We need a plate that spreads the load of one machine foot on a concrete floor, bedded on 5 mm of grout. Ten go under each machine, 1,200 a year.

Take the hold-down screw as datum, x along the machine and y outward. That screw is M16, comes from above and pulls with 20 kN; it has 17 mm of length to spare for thread. Two M24 levelling screws press on the plate at x = ±45, y = 0, with up to 14.3 kN between them besides the hold-down's pull. In a crash the foot also pushes sideways with 2 kN.

The foot covers x = ±100 and everything inward of y = 35, with its underside 25 mm above the plate. Bonded M16 studs, 46 mm high from the floor, hold the plate down. Keep within 300 x 200 mm. Expect coolant and rough handling, as the machine moves often.

The plate has to turn two small screw tips into a pressure that concrete stands. At 250 x 160 mm it presses with 14,300/40,000 = 0.4 MPa on average.

The hold-down pulls up between two tips that push down 45 mm to either side. That bends the plate with 20,000 x 45/2 = 450,000 N·mm. Across the threaded hole, 20 mm of S235 sees 450,000/(144 x 20²/6) = 47 MPa. The same 20 mm gives the M16 its full 17 mm of thread.

Four 18 mm holes take the studs. Two lie 80 mm outward of the hold-down, clear of the foot, and two 30 mm inward, under it. There the studs end 4 mm below the foot, so those nuts go on before the machine is set down.

Laser cutting gives the outline with 20 mm corner radii. The stud holes are then drilled and the thread tapped. Powder coating keeps off coolant.

The part in build123d (millimetres):

```python
"""Floor plate. The origin is the middle of its underside, with y outward; the hold-down screw, the brief's datum, is at y = -25."""

import math
from collections import namedtuple
from build123d import *

DOWN = (0, 0, -1)
BOTH = (-1, 1)
HANGING = (Align.CENTER, Align.CENTER, Align.MAX)
PITCH = {4: 0.7, 5: 0.8, 6: 1, 8: 1.25, 10: 1.5, 12: 1.75, 16: 2, 20: 2.5, 24: 3}
TAP_DRILL = {4: 3.3, 5: 4.2, 6: 5, 8: 6.8, 10: 8.5, 12: 10.2, 16: 14, 20: 17.5, 24: 21}
CLEAR = {4: 4.5, 5: 5.5, 6: 6.6, 8: 9, 10: 11, 12: 13.5, 16: 18}
Holes = namedtuple("Holes", "d depth way at blind", defaults=[False])  # a pattern: size, depth, direction, mouths
FLOOR_L, FLOOR_W, FLOOR_T, FLOOR_R, FLOOR_Y = 250, 160, 20, 20, 570
JACK_Y = 545
FLOOR_TAP = Holes(16, FLOOR_T, DOWN, [(0, JACK_Y - FLOOR_Y, FLOOR_T)])
FLOOR_ANCHORS = Holes(CLEAR[16], FLOOR_T, DOWN, [(s * x, y, FLOOR_T) for x, y in ((100, 55), (80, -55)) for s in BOTH])  # the inner pair lies under the foot


def facing(point, way, back=0):
    """The place of a hole or screw that points along way, drawn back from its mouth."""
    return Plane(Vector(point) - Vector(way) * back, z_dir=-Vector(way)).location


def mouths(holes, back=0):
    return Locations(*[facing(point, holes.way, back) for point in holes.at])


def drilled(holes, d=None, depth=None):
    """Cuts a pattern of plain holes; blind ones end in the drill's point."""
    r, depth = (d or holes.d) / 2, depth or holes.depth
    with mouths(holes):
        Cylinder(r, depth, align=HANGING, mode=Mode.SUBTRACT)
    if holes.blind:
        with mouths(holes, -depth):
            Cone(0, r, r * math.tan(math.radians(31)), align=HANGING, mode=Mode.SUBTRACT)


def tapped(holes):
    """Cuts a pattern of threads; blind ones are drilled two pitches deeper."""
    drilled(holes._replace(blind=False))
    if holes.blind:
        drilled(holes, TAP_DRILL[holes.d], holes.depth + 2 * PITCH[holes.d])


with BuildPart() as plate:
    with BuildSketch():
        RectangleRounded(FLOOR_L, FLOOR_W, FLOOR_R)
    extrude(amount=FLOOR_T)
    drilled(FLOOR_ANCHORS)
    tapped(FLOOR_TAP)

result = plate.part
```
